The core and windings of an oil-filled transformer, about 345 kg, hang from the tank's cover; two feet under the core steady it sideways in the tank and carry it when it stands on the bench, in the end with the cover and its fittings on top, about 60 kg more. Measured from the core's middle plane and from the underside of its two steel clamps, the clamps begin 61 mm out on each side and take M10 bolts at 88 mm; between them a step of the laminated yoke, 34 mm wide, hangs 10 mm lower; and the tank's floor is 40 mm down. A guide pin, 16 mm thick and 36 mm high, stands on the floor 135 mm out, on one side for one foot and on the other side for the second. The tank is 347.6 mm wide inside, its oil reaches about 100 °C, and 600 feet are needed a year.

The foot touches both the yoke's sheet edges and the earthed clamps. Steel there would bridge the laminations and let currents circulate, so it is densified wood, which insulates and keeps its strength in hot oil.

It is 35 mm high, which leaves 5 mm above the tank's floor: the weight stays on the cover. A notch 10 mm deep runs from clamp to clamp and seats the yoke's step. On the bench the two feet carry (345 + 60) × 9.81 = 3,970 N. Even if the step on one foot took it all, that is 3,970/(34 × 50) = 2.3 MPa.

The length of 310 mm leaves 11 mm of wood beyond the guide pin's 18 mm hole, and clears the tank's walls. With the hole at one end only, the same foot turned round serves the other side.

The bolt heads, 6.4 mm high, sit in recesses 10 mm deep, so the foot stands flat. It is sawn to size, then notched and drilled.

The model, in build123d:

```python
"""Core foot. y runs out from the core's middle plane; z = 0 is the foot's underside, and the clamps' underside is at z = 35."""

from build123d import *

RIGHT, BACK, UP = Vector(1, 0, 0), Vector(0, 1, 0), Vector(0, 0, 1)
SIDES = (-1, 1)
CUT = Mode.SUBTRACT
CLEAR = {3: 3.4, 4: 4.5, 5: 5.5, 6: 6.6, 8: 9, 10: 11, 12: 13.5, 16: 17.5}
GUIDE_Y = 135
GUIDE_HOLE = 18
PACKETS = ((120, 17), (100, 37), (80, 48), (60, 54), (40, 59))
PAD_T = 2
TIE_Y = 88
YOKE_CLAMP_Y = PACKETS[-1][1] + PAD_T
CORE_FOOT_L, CORE_FOOT_W, CORE_FOOT_H, CORE_FOOT_NOTCH, CORE_FOOT_SINK, CORE_FOOT_SINK_D = 310, 50, 35, 10, 10, 26


def about(width, middle=0):
    return middle - width / 2, middle + width / 2


def on(point, way=UP, x=None):
    """The place whose z points along way."""
    return Plane(Vector(point), x_dir=(BACK if abs(way.X) > 0.9 else RIGHT) if x is None else x, z_dir=way).location


def block(xs, ys, zs, mode=Mode.ADD):
    with Locations(tuple(sum(span) / 2 for span in (xs, ys, zs))):
        Box(*(abs(b - a) for a, b in (xs, ys, zs)), mode=mode)


def holes(d, points, way=UP, reach=15):
    """Round holes that run this far to both sides of each point."""
    with Locations(*[on(point, way) for point in points]):
        Cylinder(d / 2, 2 * reach, mode=CUT)


bolts = [(0, s * TIE_Y) for s in SIDES]
with BuildPart() as part:
    block(about(CORE_FOOT_W), about(CORE_FOOT_L), (0, CORE_FOOT_H))
    block(about(CORE_FOOT_W), about(2 * YOKE_CLAMP_Y), (CORE_FOOT_H - CORE_FOOT_NOTCH, CORE_FOOT_H), CUT)
    holes(CLEAR[10], bolts, reach=CORE_FOOT_H)
    holes(CORE_FOOT_SINK_D, bolts, reach=CORE_FOOT_SINK)
    holes(GUIDE_HOLE, [(0, GUIDE_Y)], reach=CORE_FOOT_H)

result = part.part
```
